Two of these screws hold the rotating joint behind a monitor together and set its friction. Heights count from the face of the slider's hub, which they screw into.

- Each enters an M5 thread in aluminium, 9.7 mm deep.
- A steel pressure plate floats round them in 10.2 mm holes. Its outer face lies at 2.68 mm with all parts coated.
- On it, round each screw, lies one disc spring: 20 mm outside, 10.2 mm bore, 0.5 mm thick, 1.15 mm high when free. It should be squeezed by about 0.33 mm, where it gives 220 N.
- The monitor's back is at 6 mm and must not be touched.

The screen's overhang pulls with about 270 N on the pair. Assemblers should have nothing to adjust: tighten, and the friction is right. Turning the screen must not loosen the screws. 120,000 a year, two per arm.

"Nothing to adjust" means that a length, not a torque, must set the squeeze. A shoulder screw does that: the shoulder is drawn tight on the hub, and the head stops at a fixed height.

The spring should be 1.15 - 0.33 = 0.82 mm high, so the shoulder is 2.68 + 0.82 = 3.5 mm long. It is 9.95 mm across and guides the spring. The two shoulders also keep the plate from turning with the screen. It still has 0.25 mm of play on them and pushes them sideways each time the screen turns back, so a dry locking patch on the thread keeps the screws from working loose. Together the screws press with 440 N, more than the 270 N of overhang, so the joint does not tip open.

The 14 mm head is only 1.6 mm high and ends 0.9 mm short of the monitor. That is too thin for a key, so the 4 mm hex socket goes 2.8 mm deep, into the shoulder. The M5 end is 8 mm long, with a 1 mm relief under the shoulder so that it seats flat.

23MnB4 steel is cold-headed in several stations, thread-rolled and zinc plated, and then gets its locking patch. Two blows would not do: head and shoulder take about 470 mm³, nearly 7 diameters of the 4.45 mm wire that suits the thread, and two blows gather about 4.5.

The model, in OpenSCAD:

```openscad
// Hub screw.

$fn = 96;

SCREW_M = 5;
SLIDER_BACK = -9.5;
PLATE_T = 2;
BOWL_H = 6.5;
FRICTION_T = 1;
PRESSURE_T = 2;
HUB_SHOULDER = 10;
HUB_PLAY = 0.05;
HUB_GRIP = 8;
HUB_SPRING = [20, 10.2, 0.5, 1.15];  // DIN 2093 C; the plates' coats add 0.18, which makes half its travel: 220 N each, 4 N m of drag
HUB_SQUEEZE = 0.15;

SCREW_KEY = 4;
SOCKET_DEPTH = 2.8;
RELIEF_D = 4;  // the thread's relief lets the shoulder seat
RELIEF_L = 1;
HUB_END = SLIDER_BACK + 2 * FRICTION_T + PLATE_T - 0.5;  // short of the stack: the pressure plate floats on the hub screws' shoulders

shoulder = (HUB_SHOULDER - HUB_PLAY) / 2;
length = -HUB_END - BOWL_H + FRICTION_T + PRESSURE_T + HUB_SPRING[3] - HUB_SQUEEZE;
head = 14;
head_round = 0.8;
top = length + 1.6;
eps = 0.01;

module screw() {
    rotate_extrude()
        polygon([
            [0, -HUB_GRIP],
            [SCREW_M / 2, -HUB_GRIP],
            [SCREW_M / 2, -RELIEF_L],
            [RELIEF_D / 2, -RELIEF_L],
            [RELIEF_D / 2, 0],
            [shoulder, 0],
            [shoulder, length],
            [head / 2, length],
            for (a = [0 : 5 : 90])
                [head / 2 - head_round + head_round * cos(a), top - head_round + head_round * sin(a)],
            [0, top]
        ]);
}

module socket() {
    translate([0, 0, top - SOCKET_DEPTH])
        cylinder(h = SOCKET_DEPTH + eps, d = SCREW_KEY / cos(30), $fn = 6);
}

difference() {
    screw();
    socket();
}
```
